- Upper bearing of a lamp's telescoping stem: a 13 mm steel tube slides through it, inside a fixed brass tube.
- Datum: the fixed tube's top face. Below it the bore is 16.2 mm for 31.5 mm, then 16 mm.
- From 33 mm down, a rib 3 mm wide stands 1 mm inward from the wall.
- A split clamping ring, 17.5 mm across, rests on top and is pushed down with about 200 N. Its tab, opposite the rib, is 2.6 mm wide (3.4 mm at the root) and 1 mm deep, and must be kept from turning.
- The surrounding collar leaves 18.2 mm across above the datum.
- At full height a 15.7 mm bush on the sliding tube must stop against this part, 38.5 mm down.
- The lamp's overhang loads the stem with 1.5 N m.
- The part must lift out for service.
- 3,000 a year; runs dry.

A steel tube sliding dry calls for a softer bearing metal, so I turn the bush from brass bar and ream it to 13.2 mm, 0.2 mm over the tube. It is 40 mm long. Carried over that length alone, 1.5 N m is a side force of about 38 N at each end, which brass bears easily.

The body is 16.1 mm across, a slip fit in the bored mouth. A flange 17.6 mm wide and 1.5 mm thick sits on the tube's end and takes the clamping ring's thrust. The ring and collar above hold the bush in, so it needs no fixing and lifts out.

The last 8 mm is reduced to 15.7 mm to enter the narrower bore. A 3.2 mm slot through one wall of this tail straddles the rib and stops the bush turning. On the opposite side a notch 3.6 mm wide and 1.2 mm deep takes the ring's tab, so the rib holds the ring as well. The tail's end face is the stop for full height.

The part in FreeCAD (millimetres):

```python
"""Top bush. A dry slip fit: the collar and its ring keep it in the tube.

z = 0 is the tail's end and z points up; the fixed tube's top face, the datum, is at z = 38.5. The rib is on the +X side.
"""

import FreeCAD as App
import Part
from FreeCAD import Vector

EDGE = 0.3  # broken edges of turned pieces
THROUGH = 30  # length of a cut that runs out of a small piece
KEYWAY_W = 3.2
END_FIT = 16.1
FLANGE_T = 1.5
BUSH_L = 40
BUSH_FLANGE = 17.6
BUSH_BORE = 13.2
BUSH_TAIL = 8
GUIDE_D = 15.7
NOTCH_W = 3.6
NOTCH_H = 1.2

tail = Part.makeCylinder(GUIDE_D / 2, BUSH_TAIL)
tail = tail.makeChamfer(EDGE, [e for e in tail.Edges if e.CenterOfMass.z < EDGE])
collar = Part.makeCylinder(
    END_FIT / 2, BUSH_L - FLANGE_T - BUSH_TAIL, Vector(0, 0, BUSH_TAIL)
)
flange = Part.makeCylinder(
    BUSH_FLANGE / 2, FLANGE_T, Vector(0, 0, BUSH_L - FLANGE_T)
)
bore = Part.makeCylinder(BUSH_BORE / 2, BUSH_L + 2, Vector(0, 0, -1))
bush = tail.multiFuse([collar, flange]).cut(bore)

left = Vector(0, -KEYWAY_W / 2, BUSH_TAIL)
right = Vector(0, KEYWAY_W / 2, BUSH_TAIL)
sides = Part.makePolygon([
    left,
    Vector(0, -KEYWAY_W / 2, -BUSH_TAIL),
    Vector(0, KEYWAY_W / 2, -BUSH_TAIL),
    right,
])
end = Part.Arc(right, Vector(0, 0, BUSH_TAIL + KEYWAY_W / 2), left).toShape()
keyway = Part.Face(Part.Wire(sides.Edges + [end])).extrude(Vector(THROUGH, 0, 0))

notch = Part.makeBox(
    BUSH_FLANGE,
    NOTCH_W,
    2 * NOTCH_H,
    Vector(-BUSH_FLANGE, -NOTCH_W / 2, BUSH_L - NOTCH_H),
)

result = bush.cut(keyway).cut(notch)
Part.show(result)
```
